- The job: hold a prism finder to its camera at the front, frame the view, and close the latch channels from below.
- Datum: centre line and finder front face (x, y, mm).
- Finder frame above: flat rim 55 wide, y 2 to 59, reaching forward to y 0.7 over the middle 28.4 and above each tongue, with holes for 1.7 mm screws at (±23, 8.2) and (±23, 57).
- Camera: two slots at x = ±24 for tongues 5.4 wide and 0.8 thick, entered to about y = -1.7 with the finder tilted, then used as a hinge.
- View: at least 80% of each side of a 56 x 41.5 frame, centred on y 29.5.
- Two sliding latches, 1 mm thick at y 52.5, rest on it and pass on their load.
- Load: 10 N down at each tongue and each latch, when the camera is lifted by the finder.
- 10,000 needed yearly; often handled, so no rust.

At 10 N, a tongue 5.4 mm wide and 0.8 mm thick sees 10 x 3.7 / 0.58 = 64 MPa at its root. That is about where polycarbonate yields, so the part is stainless steel 304, 0.8 mm thick, with the tongues bent from the same sheet.

The worst section is through a front screw hole. With 9 mm of width counted, less the 1.9 mm hole, it sees 10 x 9.9 / 0.76 = 130 MPa, well under the steel's yield.

The window is 51 x 38 mm, 91% of each side of the frame. It leaves 2 mm of metal at each flank, where the frame's rim backs the plate. The tongues turn down by 8 degrees with an inside radius of 1.2 mm, and their tip corners are rounded so that they find the slots. A progressive die pierces, trims and bends the plate in one strip.

The part in FreeCAD (millimetres):

```python
"""Bottom plate."""

import FreeCAD as App
import Part
from FreeCAD import Vector
from math import cos, radians, sin, tan

RECESS_Y = 0.7
PLATE_T = 0.8
RIM_HALF, RIM_Y, TONGUE_HALF = 27.5, 2, 14.2
HOOK_X, HOOK_Y, HOOK_W, HOOK_L, HOOK_ANGLE, HOOK_R, HOOK_TIP_R = 24, 0.4, 5.4, 2.1, 8, 1.2, 0.6
FIELD_Y, FIELD_W, FIELD_L, RIM_END = 29.5, 51, 38, 59
CLEAR = 1.9
PLATE_SCREWS = [(s * 23, y) for y in (8.2, 57) for s in (-1, 1)]


def rim_plan():
    """The rim that enters the camera; the bottom plate has the same outline."""
    half = [
        (TONGUE_HALF, RECESS_Y),
        (TONGUE_HALF, RIM_Y),
        (HOOK_X - HOOK_W / 2, RIM_Y),
        (HOOK_X - HOOK_W / 2, RECESS_Y),
        (HOOK_X + HOOK_W / 2, RECESS_Y),
        (HOOK_X + HOOK_W / 2, RIM_Y),
        (RIM_HALF, RIM_Y),
        (RIM_HALF, RIM_END),
    ]
    points = half + [(-x, y) for x, y in reversed(half)]
    return Part.Face(Part.makePolygon([Vector(x, y, 0) for x, y in points + points[:1]]))


mid = PLATE_T / 2
dy, dz = -cos(radians(HOOK_ANGLE)), -sin(radians(HOOK_ANGLE))
bend = (HOOK_R + PLATE_T / 2) * tan(radians(HOOK_ANGLE / 2))  # from the corner to each end of the arc

# side profile of the hook, extruded across its width
side_x = HOOK_X - HOOK_W / 2
centre = Vector(side_x, HOOK_Y + bend, -HOOK_R)
tip = Vector(side_x, HOOK_Y + HOOK_L * dy, mid + HOOK_L * dz)
up = Vector(0, 0, 1)
halfway = Vector(0, -sin(radians(HOOK_ANGLE / 2)), cos(radians(HOOK_ANGLE / 2)))
normal = Vector(0, dz, -dy)
top = [centre + v * (HOOK_R + PLATE_T) for v in (up, halfway, normal)]
bottom = [centre + v * HOOK_R for v in (up, halfway, normal)]
root_top = Vector(side_x, RIM_Y, PLATE_T)
root_bottom = Vector(side_x, RIM_Y, 0)
tip_top = tip + normal * mid
tip_bottom = tip - normal * mid
profile = Part.Wire([
    Part.LineSegment(root_top, top[0]).toShape(),
    Part.Arc(*top).toShape(),
    Part.LineSegment(top[2], tip_top).toShape(),
    Part.LineSegment(tip_top, tip_bottom).toShape(),
    Part.LineSegment(tip_bottom, bottom[2]).toShape(),
    Part.Arc(*reversed(bottom)).toShape(),
    Part.LineSegment(bottom[0], root_bottom).toShape(),
    Part.LineSegment(root_bottom, root_top).toShape(),
])
hook = Part.Face(profile).extrude(Vector(HOOK_W, 0, 0))
tip_edges = [e for e in hook.Edges if e.BoundBox.YMax < 0 and e.BoundBox.XLength < 0.1]
hook = hook.makeFillet(HOOK_TIP_R, tip_edges)

field = Part.makeBox(FIELD_W, FIELD_L, PLATE_T, Vector(-FIELD_W / 2, FIELD_Y - FIELD_L / 2, 0))
field = field.makeFillet(1, [e for e in field.Edges if e.BoundBox.ZLength > PLATE_T / 2])
screws = [Part.makeCylinder(CLEAR / 2, PLATE_T, Vector(x, y, 0)) for x, y in PLATE_SCREWS]

plate = rim_plan().extrude(Vector(0, 0, PLATE_T))
end_corners = [
    e for e in plate.Edges if e.BoundBox.YMin > RIM_END - 0.1 and e.BoundBox.XLength < 0.1
]
plate = plate.makeChamfer(1, end_corners)
plate = plate.cut([field] + screws)
plate = plate.multiFuse([hook, hook.mirror(Vector(0, 0, 0), Vector(1, 0, 0))]).removeSplitter()

result = plate
Part.show(result)
```
